A wax mill's crank pinion drives this gear, which turns the upper roller and, through it, the whole machine. Datum: the shoulder on the upper shaft, measured outward.
- Pinion: 20 teeth, module 2.5, 20° pressure angle, 55.75 mm across the tips, teeth from 0.7 to 25.7 mm. Its axis is 85 mm away when the mill is closed, and up to 89 mm when the roller is raised.
- The drive must run evenly over the first 0.5 mm of lift, where wax is rolled, and must not lose mesh at full lift.
- Shaft seat 24.98 mm, 22.5 mm long, with a key 8 x 7 x 22 mm standing 3 mm proud.
- A screwed washer, 43 mm across, clamps the gear against the shoulder.
- The crank's arm sweeps past at 30.7 mm.
- Torque in a jam: 144 N m.
- Open to splashes; 1,000 a year.

Centres of 85 mm with a 20-tooth pinion of module 2.5 leave 48 teeth, a ratio of 2.4.

The changing distance governs the teeth. They stand 1.15 modules, 2.875 mm, above the pitch circle. The pinion's are the same, so the tips still overlap by 1.75 mm at 89 mm centres, against 1 mm with ordinary teeth. Each tooth is thinned by 0.08 mm for backlash.

The gear is a plain disc of C45 steel, turned, broached, hobbed and blackened. It is 23 mm thick, 0.5 mm more than the seat, so that the washer clamps the gear and not the shaft's end. The 25 mm bore has a keyway 8 mm wide, with 0.3 mm of room over the key. In a jam the key's flank bears 144 / 0.0125 / (22 x 3) = 175 MPa, which C45 takes.

The part in CadQuery (millimetres):

```python
"""Large gear."""

from math import acos, cos, pi, radians, sin, tan
import cadquery as cq

ROLLER_L = 310
SEAT_D = 25
SMALL_KEY, LARGE_KEY, KEY_ROOM = (8, 7, 4), (10, 8, 5), 0.3  # DIN 6885, for shafts to 30 and to 38: width, height and depth of the seat
MODULE, PRESSURE, BACKLASH, FACE = 2.5, 20, 0.08, 23
ADDENDUM = 1.15 * MODULE  # long teeth, which stay in mesh as the upper roller rises
WHEEL_TEETH = 48


def key_size(diameter):
    return SMALL_KEY if diameter <= 30 else LARGE_KEY


def keyway_top(bore):
    _, height, sunk = key_size(bore)
    return bore / 2 + height - sunk + KEY_ROOM


def keyed_bore(bore):
    room = cq.Workplane("XY").circle(bore / 2).extrude(ROLLER_L / 2, both=True)
    keyway = cq.Workplane("XY").box(
        keyway_top(bore), key_size(bore)[0], ROLLER_L, centered=(False, True, True)
    )
    return room.union(keyway)


def spur(teeth, face):
    """An involute gear with a tooth on +X."""
    pitch = MODULE * teeth / 2
    base, tip, root = pitch * cos(radians(PRESSURE)), pitch + ADDENDUM, pitch - 1.25 * MODULE
    involute = lambda r: tan(acos(base / r)) - acos(base / r)
    half = lambda r: (pi * MODULE / 2 - BACKLASH) / (2 * pitch) + involute(pitch) - involute(max(r, base))
    point = lambda r, angle: (r * cos(angle), r * sin(angle))
    start = root + 0.4 * MODULE
    radii = [start + (tip - start) * k / 5 for k in range(6)]
    heel = half(start) + 0.35 * MODULE / root

    upper = [point(r, half(r)) for r in reversed(radii)]
    lower = [point(r, -half(r)) for r in radii]

    # the toe leaves the flank tangentially and ends on the root circle
    toe = cq.Workplane("XY").spline(upper).tangentArcPoint(point(root, heel), relative=False).val()
    middle = toe.positionAt(0.5)

    tooth = (
        cq.Workplane("XY")
        .spline(upper)
        .threePointArc((middle.x, middle.y), point(root, heel))
        .lineTo(root / 2, 0)
        .lineTo(*point(root, -heel))
        .threePointArc((middle.x, -middle.y), lower[0])
        .spline(lower)
        .threePointArc((tip, 0), upper[0])
        .close()
        .extrude(face)
        .val()
    )
    ring = cq.Workplane("XY").polarArray(0, 0, 360, teeth).eachpoint(lambda loc: tooth.moved(loc))
    return cq.Workplane("XY").circle(root).extrude(face).union(ring)


teeth = WHEEL_TEETH

gear = spur(teeth, FACE).cut(keyed_bore(SEAT_D))

result = gear
```
